- When a clamp has no air, a mallet blow on a button must unlock its linkage through this part.
- Datum: its pivot, a fixed 3 mm pin. x points out toward the button, y up; all contacts lie on the mid-plane.
- Button: its inner end rests at x = 1.7, y = -9.5, and moves 4 mm in -x. That end is 9.2 mm across, bevelled over 1 mm to a 2.5 mm flat.
- Link to be pushed: 8 mm thick, its round end of radius 11.5 centred at (-15.5, -9.5) when locked; straight sides join it to a like end centred at (-16, -39.5). The upper end must go 0.5 mm to pass dead centre, then on to about 9.5 mm.
- The link's other end sweeps a radius of 39.5 about the shaft at (-44, -39.5). It must pass even if this part stays swung in.
- Pocket: 3.4 mm thick, x -4.7 to 3.5, y -24.8 to 6.2, open toward the link. Two hardened strips stand in it as far as x = 1.3, and leave only y -22.6 to 3.5 free there. The pocket's edge stops this part at 29°.
- Greased; used rarely, but struck hard. 6,000 a year.

Two things are wanted from one short push: force at first, to break the lock, then travel. The lever's edge does both. A rounded knee 9 mm below the pivot, level with the button, pushes the link about one to one over dead centre. As the lever swings on, contact moves down to the tip, 19.7 mm from the pivot, which moves about twice as far as the button's line. The button's full 4 mm turns the lever about 28°. The tip has then gone 19.7 × sin 28° = 9.2 mm, and its corner bears on the link's straight side at about (-10.9, -16). With its upper end 9.5 mm back the link leans 17.4°, which puts its side at x = -25 + 6.5 × tan 17.4° + 11.5 / cos 17.4° = -10.9 there, so the link gets its 9.5 mm.

A longer tip would meet the link's sweeping end when the lever hangs swung in. At 19.7 mm with a 1.6 mm corner radius, it clears by under 1 mm.

The shape is flat and all its contacts are on its edge, so it is blanked from 3 mm C45 strip. Hardening lets the knee and tip take mallet blows. The eye is drilled to 3.1 mm, free on the pin.

The model, in CadQuery:

```python
"""Release lever."""

import cadquery as cq

LEVER_T = 3
LEVER_PIN = 3
LEVER = [(3.1, 3.1, 3), (-3.1, 3.1, 3), (-3.8, -9, 10), (-2.5, -19.7, 1.6), (1.4, -19.7, 1.6), (1.7, -7.3, 3), (0.2, -4.6, 1.5), (3.1, -2.4, 2)]  # about its pin; swung in, its tip stays clear of the link's sweeping end


lever = cq.Workplane("XY").polyline([c[:2] for c in LEVER]).close().extrude(LEVER_T / 2, both=True)
for x, y, radius in LEVER:
    lever = lever.edges(cq.selectors.NearestToPointSelector((x, y, 0))).fillet(radius)
lever = lever.faces(">Z").workplane(origin=(0, 0, 0)).hole(LEVER_PIN + 0.1)

result = lever
```
